- Plain bearing for either end of a small gear shaft in a servo; two per servo, 4,000 a year.
- The thrust face is the datum. It must stand 0.2 mm above the aluminium around the seat, within 0.01 mm, because it sets the shaft's end play.
- Seat: reamed hole Ø2.00, 1.3 deep, with a 0.1 mm lead-in.
- Journal: ground, Ø1.184, with a 0.15 mm fillet at its shoulder.
- Running play in place should be about 0.01 mm; more shows as free play at the output.
- Radial load up to about 50 N at stall. The shaft turns at 900 rpm; a gear that rubs on the thrust face turns at up to 7,600 rpm.
- Behind one of the seats a motor begins 1.2 mm below the aluminium's surface.
- Greased, −10 to 50 °C.

A ground steel journal under 50 N, with grease, suits phosphor bronze. The bush is turned, drilled and sized in one small piece.

A flange 2.6 mm across and 0.2 mm thick sets the height: it lands on the aluminium, so the depth of the hole doesn't matter. The whole bush is 1.3 mm long and ends 1.1 mm below the surface, 0.1 mm short of the motor.

Outside it measures 2.015 mm, a press of 0.015 mm. Pressing closes the bore by roughly 0.008 mm, so I size it to 1.200 mm and expect 0.008 mm of play on the journal. The last 0.3 mm tapers, to find the hole. The bore's mouth opens by 0.15 mm at the thrust face; without that, the journal's fillet would ride on the edge.

CAD program (FreeCAD, mm):

```python
"""Bush A."""

import FreeCAD as App
import Part
from FreeCAD import Vector

BORE = 1.2  # of its free gear and of its two bushes, which are alike
SEAT = 2  # of a bush, in the case
BUSH_L = 1.3
FLANGE_T = 0.2
JOURNAL_FILLET, TAPER, FLANGE_D = 0.15, 0.1, 2.6
BUSH_PRESS = 0.015  # it closes a bush's bore, which takes up half of the journal's play
LEAD_IN = 0.3

d = SEAT + BUSH_PRESS

# A half section through (diameter, height) corners, to revolve about Z
corners = [
    (BORE + 2 * JOURNAL_FILLET, 0),
    (FLANGE_D, 0),
    (FLANGE_D, -FLANGE_T),
    (d, -FLANGE_T),
    (d, LEAD_IN - BUSH_L),
    (d - 2 * TAPER, -BUSH_L),
    (BORE, -BUSH_L),
    (BORE, -JOURNAL_FILLET),  # the lead-in of the bore: a spot drill's cone
]
points = [Vector(diameter / 2, 0, z) for diameter, z in corners]
section = Part.Face(Part.makePolygon(points + points[:1]))
bush = section.revolve(Vector(0, 0, 0), Vector(0, 0, 1), 360)

result = bush
Part.show(result)
```
